A wheel rocker turns on a fixed 25 mm pin that starts at an upright frame wall. Something has to keep the rocker at its distance from that wall, and the pin must not wander out.

With the wall's face as zero, the flange of the rocker's bush begins at 82.5 mm along the pin. The flange is 35 mm in diameter. The pin has an M5 cross thread at 10 mm, reached from above. A cable shelf lies 16 mm above the pin's axis, with a 12 mm wide window over that thread.

In a curve the rocker pushes towards the wall with 680 N. It swings only 3 degrees each way. The place is dry but open to floor dust. We need 600 a year.

A plain spacer on the pin does both jobs. It is an S235 tube, 30 mm outside and reamed to 25, faced to 82 mm and zinc plated. That leaves 0.5 mm of play between wall and rocker, so the rocker swings freely.

The 2.5 mm wall has a section of 216 mm², and 680 N presses it with only 3 MPa. The outside diameter is set by the shelf, which it clears by 1 mm.

One 5.5 mm hole, 9.75 mm from the end, lets an M5 screw pass through the sleeve into the pin. The sleeve is trapped between wall and rocker, so the screw holds the pin in place too. The hole goes through one side only, as the screw comes from above.

The model, in build123d:

```python
"""Rocker sleeve."""

from functools import cache
from build123d import *

SEAM = 0.5
PLATE = 8
WALL_X = 352
WALL_OUT = WALL_X + PLATE / 2
SHELF_SCREW_X = 366
ROCKER_PIN_D = 25
ROCKER_SLEEVE_D = 30
ROCKER_SLEEVE_L = 82
X = Vector(1, 0, 0)
CLEAR = {3: 3.4, 4: 4.5, 5: 5.5, 6: 6.6, 8: 9, 10: 11}
CUT = Mode.SUBTRACT
ON_BASE = (Align.CENTER, Align.CENTER, Align.MIN)


def boss(points, way, d, length, mode=Mode.ADD):
    with Locations(*(Plane(p, z_dir=way) for p in points)):
        Cylinder(d / 2, length, align=ON_BASE, mode=mode)


def drill(points, way, d, depth):
    boss(points, way, d, depth, CUT)


@cache
def make_rocker_sleeve():
    """Sets the rocker's place on its pin; a screw through it keeps the pin.

    z = 0 is its end at the wall, 0.25 off the wall's face when the play is shared equally; x points up.
    """
    with BuildPart() as p:
        add(ring(ROCKER_PIN_D, ROCKER_SLEEVE_D, ROCKER_SLEEVE_L))
        drill([(0, 0, SHELF_SCREW_X - WALL_OUT - SEAM / 2)], X, CLEAR[5], ROCKER_SLEEVE_D)
    return p.part


@cache
def ring(bore, d, length):
    with BuildPart() as p:
        with BuildSketch():
            Circle(d / 2)
            Circle(bore / 2, mode=CUT)
        extrude(amount=length)
    return p.part


result = make_rocker_sleeve()
```
